A sheet-steel hood slides forward over the back of a belt case's thick plate. This seal closes the gap between them to IP54. Datum: the rebate's shoulder, rearward positive.

- Plate: a rebate round its back edge, 248 x 120 mm across its floor with 1 mm corner radii, running from 0 to 4 mm.
- Hood: inside 253 x 125 mm, so each wall passes 2.5 mm above the rebate's floor. Its mouth is bevelled inside by 0.8 mm at 30°.
- The hood may start 1.5 mm off centre and must not push the seal out of place or tear it.
- The hood's screws lie ahead of the shoulder, outside the seal.
- Room to the rear: up to 8 mm from the shoulder.
- The hood comes off for belt work, and the seal is used again.
- 200 a year.

A square strip would be caught by the hood's edge and rolled up, so this seal is a wedge. It is a one-piece frame of closed-cell nitrile sponge, 5 mm thick, cut by water jet: such sponge often holds PVC, which gives off hydrogen chloride under a laser. It is then taped down while its outer rear edge is routed to a 30° ramp, 4 mm long.

At the rear the frame stands only 1.7 mm above the rebate's floor, under the 2.5 mm gap. That 0.8 mm and the hood's own 0.8 mm bevel allow the 1.5 mm offset. The walls then ride up the ramp to the full 4 mm and squeeze it to 2.5 mm, by 38%.

The shoulder backs the frame against the hood's push. The frame stands 1 mm out behind the 4 mm rebate. Its inside is cut 0.2 mm small, so it hugs the rebate while the glue sets. With no joint in the frame, there is no gap to leak at a corner.

CAD program (CadQuery, mm):

```python
"""Hood gasket. Bonded into the belt plate's rebate, behind the hood's screws; the hood's walls ride up its ramp and squeeze it.

z = 0 is the frame's rear face and z points forward, so the rebate's shoulder is at z = 5.
"""

import math
import cadquery as cq

CASE_L = 256
CASE_H = 128
SHEET = 1.5
RAMP = 30
REBATE_CORNER = 1
HOOD_SEAL = 4
HOOD_SEAL_SEATED = 2.5
HOOD_SEAL_W, SEAL_RAMP_L = 5, 4
REBATE_L, REBATE_H = CASE_L - 2 * (SHEET + HOOD_SEAL_SEATED), CASE_H - 2 * (SHEET + HOOD_SEAL_SEATED)
HOOD_SEAL_HUG = 0.2  # the frame is cut so much under the rebate, and lies snug while its glue sets

length, height = REBATE_L - HOOD_SEAL_HUG, REBATE_H - HOOD_SEAL_HUG

band = (
    cq.Workplane("XY", origin=(0, 0, SEAL_RAMP_L))
    .rect(length + 2 * HOOD_SEAL, height + 2 * HOOD_SEAL)
    .extrude(HOOD_SEAL_W - SEAL_RAMP_L)
)
ramp = (
    cq.Workplane("XY", origin=(0, 0, SEAL_RAMP_L))
    .workplane(invert=True)
    .rect(length + 2 * HOOD_SEAL, height + 2 * HOOD_SEAL)
    .extrude(SEAL_RAMP_L, taper=RAMP)
)
opening = (
    cq.Workplane("XY")
    .rect(length, height)
    .extrude(HOOD_SEAL_W)
    .edges("|Z")
    .fillet(REBATE_CORNER)
)

result = band.union(ramp).cut(opening)
```
